- Sits between a gear case and the motor bolted to it. Carries the motor's front bearing and backs the load ring that measures the worm's thrust.
- Datum: the joint face between case and motor shell; positive into the motor.
- Case: recess 116 mm across, floor at −8. Three M5 threads at a radius of 32.5: one opposite the cable duct, the others 65° to either side of the duct. The duct, 16 mm wide, is 44 mm from the axis.
- Load ring: 40 × 52 mm in a 52 mm bore, end face at −15; it needs 0.15 mm of play.
- Motor: bearing 17 × 40 × 12 from −2 to +10; shell bored 116 mm, floor at +8.3.
- A cable socket screws on beside the duct, on the motor's side, with two M3 screws 13 and 20 mm from the duct's centre.
- Thrust: up to 4.2 kN toward the motor.
- 400 a year.

Motor and worm must run in line, so I let one part centre everything. A disc of 115.9 mm, 16 thick, sits half in the case's recess and half in the shell. The bearing seat and the nose for the load ring are turned on the same axis. Turned 6061-T6 bar gives that accuracy without a casting pattern.

The nose, 51.8 mm across, ends at −14.85, which leaves the ring its 0.15 mm. The shield stops at +8, short of the shell's floor, so it seats on the case alone and the ring's play doesn't depend on the motor.

A collar carries the 40 mm bearing seat out to +11. Behind the bearing a web with a 26 mm opening lets the shaft through.

The 4.2 kN pull on three M5 screws, 1.4 kN each or about 100 MPa. Their uneven spacing lets the shield fit only with its 16 mm hole on the duct. Two M3 threads beside that hole hold the socket.

CAD program (FreeCAD, mm):

```python
"""End shield. Origin: in the motor's joint face, +z into the motor. Its nose backs the outer load ring.."""

import FreeCAD as App
import Part
from FreeCAD import Vector
from math import cos, radians, sin

SPIGOT_PLAY = 0.1
MOTOR_FACE = -114
SHIELD_D = 116
SHIELD_HALF = 8
MOTOR_FRONT_BEARING, MOTOR_FRONT_AT = (17, 40, 12), -2  # 6203
THRUST_BEARING, THRUST_X, LOAD_RING_L, LOAD_RING_PLAY = (25, 52, 15), -72, 12, 0.15  # 6205 between two load rings
DUCT_Z = 44
DUCT_D = 16
PITCH = {2: 0.4, 2.5: 0.45, 3: 0.5, 4: 0.7, 5: 0.8, 6: 1, 8: 1.25, 10: 1.5, 12: 1.75, 20: 2.5}  # ISO 261
CLEARANCE = {3: 3.4, 4: 4.5, 5: 5.5, 6: 6.6, 8: 9, 10: 11, 12: 13.5, 14: 15.5, 20: 22}  # ISO 273


def polar(r, angle):
    return r * cos(radians(angle)), r * sin(radians(angle))


SHIELD_SCREWS = [polar(32.5, angle) for angle in (25, 155, 270)]  # uneven: it fits only with its hole on the duct
SOCKET_SCREWS = [(-13, 0), (-20, 0)]
SHIELD_DUCT = DUCT_D, 2 * SHIELD_HALF, [Vector(0, -DUCT_Z, SHIELD_HALF)]
SHIELD_HOLES = CLEARANCE[5], 2 * SHIELD_HALF, [Vector(y, -z, SHIELD_HALF) for y, z in SHIELD_SCREWS]
SOCKET_TAPS = 3, 8, [SHIELD_DUCT[2][0] + Vector(x, y, 0) for x, y in SOCKET_SCREWS]


def cylinder(d, low, high):
    """A cylinder on the z axis between two levels."""
    return Part.makeCylinder(d / 2, high - low, Vector(0, 0, low))


def pierce(shape, d, depth, places):
    """Holes through a wall of that depth, or with a flat floor."""
    for place in places:
        shape = shape.cut(Part.makeCylinder(d / 2, depth, place - Vector(0, 0, depth)))
    return shape


def lead_in(shape, d, size, places):
    for place in places:
        shape = shape.cut(Part.makeCone(d / 2, d / 2 + size, size, place - Vector(0, 0, size)))
    return shape


def tap(shape, d, depth, places):
    """Blind coarse threads, drilled three pitches deeper."""
    core, floor = (d - PITCH[d]) / 2, -depth - 3 * PITCH[d]
    down = Vector(0, 0, -1)
    for place in places:
        thread = Part.makeCylinder(d / 2, depth, place, down)
        drill = Part.makeCylinder(core, -floor, place, down)
        tip = Part.makeCone(core, 0, 0.6 * core, place + Vector(0, 0, floor), down)
        shape = shape.cut(thread.multiFuse([drill, tip]))
    return shape


nose, bearing_end = MOTOR_FACE - (THRUST_X - THRUST_BEARING[2] - LOAD_RING_L - LOAD_RING_PLAY), MOTOR_FRONT_AT + MOTOR_FRONT_BEARING[2]
nose_d, spigot_d = THRUST_BEARING[1] - 0.2, SHIELD_D - SPIGOT_PLAY

# Outside
shield = cylinder(spigot_d, -SHIELD_HALF, SHIELD_HALF)
shield = shield.fuse(cylinder(nose_d, nose, -SHIELD_HALF))
shield = shield.fuse(cylinder(52, SHIELD_HALF, bearing_end + 1)).removeSplitter()

circles = [e for e in shield.Edges if isinstance(e.Curve, Part.Circle)]
rim = [e for e in circles if abs(e.Curve.Radius - spigot_d / 2) < 0.01]
nose_edge = [e for e in circles if abs(e.Curve.Center.z - nose) < 0.01]
shield = shield.makeFillet(1, rim)
circles = [e for e in shield.Edges if isinstance(e.Curve, Part.Circle)]
nose_edge = [e for e in circles if abs(e.Curve.Center.z - nose) < 0.01]
shield = shield.makeFillet(0.8, nose_edge)

# Bores
shield = shield.cut(cylinder(26, nose, bearing_end + 1))
shield = shield.cut(cylinder(40, nose, -SHIELD_HALF))
shield = shield.cut(cylinder(MOTOR_FRONT_BEARING[1], MOTOR_FRONT_AT, bearing_end + 1))

shield = lead_in(shield, MOTOR_FRONT_BEARING[1], 1, [Vector(0, 0, bearing_end + 1)])
shield = pierce(shield, *SHIELD_DUCT)
shield = pierce(shield, *SHIELD_HOLES)
shield = tap(shield, *SOCKET_TAPS)

result = shield.removeSplitter()
Part.show(result)
```
